We need a lid for the connector box at the back of a welding robot. It comes off whenever someone services the boards inside.

With the robot's upright axis as datum and x negative to the rear, the box's outer faces lie at y ±170 from x -580 to -428, then splay to ±218 at x -380, where the robot's base begins. M6 threads wait at one level: two in the base at (-358, ±110), two in posts at (-558, ±148). A foam gasket, 4 mm free and 2.7 mm fitted, is glued under the lid and seals on the walls.

Sockets stand out up to 34 mm from the rear wall, and spatter falls on them from above. The box must reach IP54. Quantity: 60 a year.

All four threads end at one level, so the lid can be a flat plate. It is laser-cut from 3 mm S235 and painted, with no bends and no welding. The base and the posts stop the lid at the right height, so the foam is squeezed to 2.7 mm however hard the screws are tightened.

At the front the lid reaches to x -342, over the two screws in the base. Along the sides it stands only 2 to 3 mm beyond the walls. At the rear it runs on to x -620, 40 mm past the wall, and so roofs over sockets that stand out 34 mm.

The corners are rounded to 8 mm, since hands and hoses pass there. Four 6.6 mm holes give the M6 screws enough play for the welded box below. The two rear holes open inside the gasket, though, and a bare screw head doesn't seal them, so with plain screws the box would miss IP54. A rubber-bonded sealing washer for M6, 1 mm thick, therefore goes under each of these two heads; an M6 x 12 screw then still has 8 mm of thread in its post.

The model, in CadQuery:

```python
"""Box lid."""

import cadquery as cq

CLEARANCE = 6.6  # M6

LID_T = 3

BASE_TOP = 195
BOX_REAR, BOX_HALF = -580, 170
BOX_TOP = BASE_TOP + 6
PILLARS = [(BOX_REAR + 22, s * (BOX_HALF - 22)) for s in (1, -1)]
BOX_LID_SCREWS = [(-358, 110), (-358, -110)]

side = [(-342, BOX_HALF + 50), (-382, BOX_HALF + 50), (-430, BOX_HALF + 2), (-620, BOX_HALF + 2)]
lid = (
    cq.Workplane("XY", origin=(0, 0, BOX_TOP))
    .polyline(side + [(x, -y) for x, y in side[::-1]])
    .close()
    .extrude(LID_T)
    .edges("|Z")
    .fillet(8)
    .faces(">Z")
    .workplane(origin=(0, 0, 0))
    .pushPoints(BOX_LID_SCREWS + PILLARS)  # the pillars' screws take sealing washers: their holes open inside the gasket
    .hole(CLEARANCE)
)

result = lid
```
